At its front, a carrier vehicle has a recess for a laser scanner. This panel is the recess's back wall and also closes the gap under the top cover. Datum: the recess floor, on the vehicle's centre line.

- The recess is 80 mm high and 60 mm deep from the body's front face.
- Scanner: 50 x 50 x 76 mm, on the floor, its back against the wall. At 18 mm height it has a 10 mm socket on the centre line and M4 screws at ±16 mm, driven from behind.
- The floor panel runs 25 mm behind the wall's front face. M5 screws at ±218 mm, 13 mm behind that face, hold panel and floor to posts.
- Cables rise through the floor behind the scanner, within 25 mm of the centre line.
- The cover above is 497 mm wide inside, with 78.5 mm corners.
- The body's side panels are welded to the wall's ends. They are 491 mm apart there, and reach up to 78 mm.
- 120 a year.

Three jobs at three levels make a Z section: a foot that runs back on the floor, an upright wall, and a flange that runs forward under the cover. Two folds in 1.5 mm DC01 give all three, with no welds.

The foot is 24 mm deep and has 6.6 mm holes for the M5 screws, so the shell can be set square. A 50 mm gap in it, cut right through the bend, lets the cables up. The wall has a 10.5 mm hole for the scanner's socket and two of 4.5 mm for its screws.

The flange follows the cover's corners with a radius of 77.5 mm, which leaves 1 mm between them. It is 489 mm wide at its root, and narrows toward the front. It closes the recess's top 4 mm above the scanner. Foot and wall are slightly wider, at 491 mm, so that the wall meets the side panels. Outside edges are broken by 0.3 mm in the flat.

At the upper bend the cover narrows to 491 mm inside, so a bend as wide as the wall would touch it at both ends. From 78 mm height up, wall and bend are therefore 489 mm wide, which leaves 1 mm at each end. The side panels end at that height, so they still meet the wall all the way up.

The part in FreeCAD (millimetres):

```python
"""Band front. z = 0 is the recess floor and x = 0 the vehicle's centre line; y = 0 is the vehicle's middle, 360 behind the wall's front face, and the front is at -y."""

import math

import FreeCAD as App
import Part
from FreeCAD import Vector

LENGTH, WIDTH, CORNER = 840, 500, 80
LEDGE_Z = 120
BROW_Z = 200
RECESS_Y = 360
SKIN = 1.5
EDGE_BREAK = 0.3  # large sheets have their edges broken
ARC_X, ARC_Y = WIDTH / 2 - CORNER, LENGTH / 2 - CORNER
BAND_HALF, SOFFIT_R = 245.5, 77.5  # half width of a band end, and corner of its top flange
BEND_HALF, BEND_Z = 244.5, 78  # half width of the upper bend, and where it starts: at the top of the side panels
FOOT_Y = 336
WAY_W = 50
SCANNER_SCREWS = 32
SCANNER_PORT_Z = 18
SCANNER_PORT_D = 10
SHELL_POST_X, SHELL_POST_Y = 218, 347
FREE = {3: 3.4, 4: 4.5, 5: 5.5, 6: 6.6, 8: 9}  # clearance holes


def quarter(y, z, radius, start):
    """Quarter circle about (y, z) in the YZ plane, from the angle start."""
    angles = [math.radians(start + turn) for turn in (0, 45, 90)]
    return Part.Arc(*[Vector(0, y + radius * math.cos(a), z + radius * math.sin(a)) for a in angles]).toShape()


def path(*points):
    """Straight edges through (y, z) points in the YZ plane."""
    return Part.makePolygon([Vector(0, y, z) for y, z in points]).Edges


def folded(edges, half):
    """Bent sheet with the given section, half to each side of x = 0, with its side and foot edges broken."""
    section = Part.Face(Part.Wire(edges))
    section.translate(Vector(-half, 0, 0))
    sheet = section.extrude(Vector(2 * half, 0, 0))
    rims = [
        e for e in sheet.Edges
        if abs(e.Length - SKIN) > 1e-3  # not the edges across the thickness
        and (abs(e.CenterOfMass.x) > half - 1e-3 or e.CenterOfMass.y > -FOOT_Y - 1e-3)
    ]
    return sheet.makeChamfer(EDGE_BREAK, rims)


front, back, high = -RECESS_Y, -RECESS_Y + SKIN, BROW_Z - LEDGE_Z
flange_root = -RECESS_Y - SKIN

# it follows the cover's corners
flange = Part.makeBox(
    2 * (ARC_X + SOFFIT_R), 2 * (ARC_Y + SOFFIT_R), SKIN,
    Vector(-ARC_X - SOFFIT_R, -ARC_Y - SOFFIT_R, high),
)
middle = high + SKIN / 2
flange = flange.makeFillet(SOFFIT_R, [e for e in flange.Edges if abs(e.CenterOfMass.z - middle) < SKIN / 4])
flange = flange.makeChamfer(EDGE_BREAK, [e for e in flange.Edges if abs(e.CenterOfMass.z - middle) > SKIN / 4])
flange = flange.common(Part.makeBox(
    WIDTH, LENGTH / 2 + flange_root, 3 * SKIN,
    Vector(-WIDTH / 2, -LENGTH / 2, high - SKIN),
))

# narrower than the wall below it, to clear the cover
bend_z = high - SKIN
bend = folded(
    [quarter(flange_root, bend_z, 2 * SKIN, 0)]
    + path((flange_root, high + SKIN), (flange_root, high))
    + [quarter(flange_root, bend_z, SKIN, 0)]
    + path((front, bend_z), (front, BEND_Z), (back, BEND_Z), (back, bend_z)),
    BEND_HALF,
)

foot_y, foot_z = front + 2 * SKIN, 2 * SKIN
end = folded(
    [quarter(foot_y, foot_z, 2 * SKIN, 180)]
    + path((foot_y, 0), (-FOOT_Y, 0), (-FOOT_Y, SKIN), (foot_y, SKIN))
    + [quarter(foot_y, foot_z, SKIN, 180)]
    + path((back, foot_z), (back, BEND_Z), (front, BEND_Z), (front, foot_z)),
    BAND_HALF,
)
end = end.multiFuse([bend, flange]).removeSplitter()

# cable way, right through the bend zone
cuts = [Part.makeBox(
    WAY_W, RECESS_Y - FOOT_Y + 2 * SKIN, 2 * SKIN,
    Vector(-WAY_W / 2, -RECESS_Y - SKIN, 0),
)]
for x in (-SHELL_POST_X, SHELL_POST_X):
    cuts.append(Part.makeCylinder(FREE[6] / 2, SKIN, Vector(x, -SHELL_POST_Y, 0)))
# behind the scanner
cuts.append(Part.makeCylinder(SCANNER_PORT_D / 2 + 0.25, SKIN, Vector(0, front, SCANNER_PORT_Z), Vector(0, 1, 0)))
for x in (-SCANNER_SCREWS / 2, SCANNER_SCREWS / 2):
    cuts.append(Part.makeCylinder(FREE[4] / 2, SKIN, Vector(x, front, SCANNER_PORT_Z), Vector(0, 1, 0)))

result = end.cut(cuts).removeSplitter()
Part.show(result)
```
